Design the spring barrel of a weekly clock movement. Levels are in mm forward from the inner face of the rear plate; the front plate is at 40.

- Mainspring: 16 × 0.5 × 1,350, giving up to about 1.1 N·m. Its outer end hangs on a separate hook with a 3 mm shank, fixed in the wall at level 28.75.
- Arbor: 8 mm journals from 17.5 to 20.6 and from 36.9 to 39.8, with a 12 mm body between.
- A cover disc, 68 across and 2.5 thick, closes the front.
- The barrel drives a 16-leaf pinion of module 1, shifted by +0.1, six turns to one. The axes are 56 apart and the leaves lie from 14.5 to 23.
- Another wheel turns below level 14.5. The near side of a pillar is 51.9 from the barrel's axis.
- Two to a movement, 600 a year.

Six to one on a 16-leaf pinion calls for 96 teeth, shifted by −0.1 to keep the 56 mm centres. The tips measure 97.8 across, 3 mm clear of the pillar. At 1.1 N·m a tooth carries about 1,100 / 48 = 23 N, so a rim 4 mm thick in brass is ample.

The drum is 72 mm outside and 66 inside. The 3 mm wall takes the hook in a 2.97 hole, pressed in. Floor and cover leave 16.5 mm for the 16 mm spring, so its edges don't bind. The cover is pressed into a seat 67.92 wide and 2.5 deep.

The barrel starts at level 17.5 and is 22 long, so it ends at 39.5, inside the front plate. The floor is 3 mm thick and runs on the rear journal with a bore of 8.05.

It is turned and bored from a sawn slug of free-cutting brass. The teeth stand well outside the drum, so the hob has a free run.

The model, in CadQuery:

```python
"""Barrel. Its rear face is at z = 0, which is level 17.5; z runs forward."""

from math import acos, cos, degrees, pi, radians, sin, tan
import cadquery as cq

RUN, TIGHT, COVER_TIGHT = 0.05, 0.03, 0.08  # play of a bearing, interference of the press fits
MODULE, COUNT, SHIFT = 1, 96, -0.1  # module, teeth and shift of the wheel
BACKLASH = 0.06


def polar(r, angle):
    return r * cos(radians(angle)), r * sin(radians(angle))


def teeth(module, count, shift):
    """Involute teeth of 20 degrees, the first on +X."""
    pitch, tip, angle = module * count / 2, module * (count + 2 + 2 * shift) / 2, radians(20)
    base, root = pitch * cos(angle), tip - 2.25 * module
    middle = (root + tip) / 2

    def half(r):
        a = acos(base / r)
        return degrees((pi / 2 + 2 * shift * tan(angle) - BACKLASH / module) / count + tan(angle) - angle - tan(a) + a)

    step = 360 / count
    outline = cq.Workplane("XY").moveTo(*polar(root, -half(root)))
    for k in range(count):
        at = k * step
        outline = (
            outline
            .threePointArc(polar(middle, at - half(middle)), polar(tip, at - half(tip)))
            .threePointArc(polar(tip, at), polar(tip, at + half(tip)))
            .threePointArc(polar(middle, at + half(middle)), polar(root, at + half(root)))
            .threePointArc(polar(root, at + step / 2), polar(root, at + step - half(root)))
        )
    return outline.close()


pin_hole = cq.Workplane("YZ", origin=(32, 0, 11.25)).circle((3 - TIGHT) / 2).extrude(4)

result = (
    teeth(MODULE, COUNT, SHIFT).extrude(4)
    .union(cq.Workplane("XY").circle(36).extrude(22))
    .faces(">Z").workplane(origin=(0, 0, 22)).cboreHole(8 + RUN, 66, 19)
    .faces(">Z").workplane(origin=(0, 0, 22)).hole(68 - COVER_TIGHT, 2.5)
    .cut(pin_hole)
)
```
